We need the right-hand side wall of a granulator's feed hopper, which tips back for cleaning.

Datum is the outer face of the hopper's front sheet where it meets the base flange. That sheet rises 356 mm, slopes out to 130 mm ahead at 490 mm, then stands upright. The back sheet starts 229 mm behind the datum, slopes to 346 mm at 211 mm height, then stands upright. Both are 2 mm thick, folded to a 2 mm inside radius, and end 148 mm from the hopper's centreline.

On top, a frame 6 mm thick reaches back to 92 mm behind the datum and a 2 mm roof covers the rest. Their top faces are level at 594 mm. A baffle and an apron end against the wall's inner face; allow half of 12 kg of scrap, 59 N.

The hopper may be 300 mm wide. Runners must slide past without catching. 300 machines a year, one each.

The hopper's outline is folded into its front and back sheets, so the side can stay a flat plate. It is cut by laser from 2 mm DC01, the same thickness as the sheets it is welded to, and takes the hopper to its full 300 mm width.

The plate laps over the ends of both sheets instead of fitting between them. Its outline follows their outer faces, which puts the long seams on outside corners where a torch reaches them. The plate also sets the angles of the folded sheets as they are welded.

Its corners match the folds: 4 mm radius at the front nose and the rear knee, where the sheet's outside is convex, and 2 mm in the throat, where it is hollow.

The top edge has a 4 mm step, at 588 mm under the thick frame and 592 mm under the thin roof, so that their top faces come level. The inner face has no slots or tabs for baffle and apron, so there is nothing for a runner to catch on.

The model, in build123d:

```python
"""Right hopper side."""

from build123d import *

def about(points, origin):
    return [(u - origin[0], v - origin[1]) for u, v in points]


def nearest(sketch, *points):
    return [sketch.vertices().sort_by_distance((*point, 0))[0] for point in points]


CHAMBER_TOP = 710
FLANGE_T = 12  # of the hopper
HOPPER_FOOT = CHAMBER_TOP + FLANGE_T
HOPPER_T = 2
HOPPER_TOP = 1316
ROOF_FRAME_T, ROOF_SEAM = 6, 168  # round the mouth the roof is thick enough to be tapped for the funnel
EAVES, CEILING = HOPPER_TOP - ROOF_FRAME_T, HOPPER_TOP - HOPPER_T
TOE, THROAT, NOSE = (76, HOPPER_FOOT), (76, 1078), (-54, 1212)
HEEL, KNEE = (305, HOPPER_FOOT), (422, 933)
HOPPER_FRONT = about([(NOSE[0], EAVES), NOSE, THROAT, TOE], TOE)
HOPPER_BACK = about([HEEL, KNEE, (KNEE[0], CEILING)], TOE)

with BuildPart() as plate:
    with BuildSketch() as outline:
        Polygon(*HOPPER_FRONT, *HOPPER_BACK, *about([(ROOF_SEAM, CEILING), (ROOF_SEAM, EAVES)], TOE), align=None)
        fillet(nearest(outline, HOPPER_FRONT[1], HOPPER_BACK[1]), 2 * HOPPER_T)
        fillet(nearest(outline, HOPPER_FRONT[2]), HOPPER_T)
    extrude(amount=HOPPER_T / 2, both=True)

result = plate.part
```
